The rear end of a disc launcher's deck needs a crossbar between two masts. The masts are 20 mm square, upright, with their axes 85 mm to either side of the robot's middle, and the bar lies against their front faces. An M5 screw comes forward through each mast on its axis and projects 11.4 mm, 10 mm below the deck's underside.

The deck lies on the bar and is screwed down with M5 at 52 mm on one side of the middle and 54 mm on the other. Two more bars farther forward carry the deck too, and a screw seated in the core of each fixes its place. Allow for 50 N pressing down anywhere on the bar, and for constant vibration from a wheel at up to 6,000 rpm; the deck must stay level. The yearly need is one bar.

Both the masts' screws and the deck's screws need nuts, on two different faces. A length of 20 x 20 mm slotted profile in 6063-T6 offers them without any threads to cut. I saw it to 190 mm, flush with the outer sides of the masts.

Vibration could let the nuts slip along their slot, and the bar would then shift sideways on the masts. So a 5.2 mm seat is drilled across the core 10 mm from each end, on the masts' axes. Each screw passes its nut and enters the seat by 5 mm, since the core begins 6.4 mm below the face. The deck's screws need no seats here, since the two bars farther forward fix the deck's place, and their nuts can slide to meet the holes.

With 50 N at mid-span the bending is 50 x 170 / 4 = 2.1 N m. On about 600 mm³ that is under 4 MPa, so the size follows from the joints and not from strength.

CAD program (FreeCAD, mm):

```python
"""Mast bar. z runs along it from one end, with the robot's middle at z = 95; x points forward, away from the masts, and y is vertical."""

import FreeCAD as App
import Part
from FreeCAD import Vector

X, Z = Vector(1, 0, 0), Vector(0, 0, 1)

P = 20
HALF = P / 2
SLOT, LIP, SLOT_WIDE, SLOT_KNEE, CORE, BORE = 6, 1.2, 13.4, 2.3, 7.2, 4.2
SEAT_D = 5.2  # a hole across the core takes the tip of a screw, and so fixes the place of a joint along the slot
MAST_X = 85

length = 2 * MAST_X + P
seats = [HALF, HALF + 2 * MAST_X]

bar = Part.makeBox(P, P, length, Vector(-HALF, -HALF, 0))
bar = bar.makeFillet(1, [e for e in bar.Edges if abs(e.Length - length) < 1e-6])

groove = [(SLOT / 2, HALF + 1), (SLOT / 2, HALF - LIP), (SLOT_WIDE / 2, HALF - LIP), (SLOT_WIDE / 2, HALF - SLOT_KNEE),
          (SLOT_WIDE / 2 - HALF + SLOT_KNEE + CORE / 2, CORE / 2)]
outline = [Vector(x, y, 0) for x, y in groove[::-1]] + [Vector(-x, y, 0) for x, y in groove]
slot = Part.Face(Part.makePolygon(outline + outline[:1])).extrude(Z * length)
for angle in (0, 90, 180, 270):
    bar = bar.cut(slot.rotated(Vector(0, 0, 0), Z, angle))
bar = bar.cut(Part.makeCylinder(BORE / 2, length))

for z in seats:
    bar = bar.cut(Part.makeCylinder(SEAT_D / 2, P, X * HALF + Z * z, -X))

result = bar
Part.show(result)
```
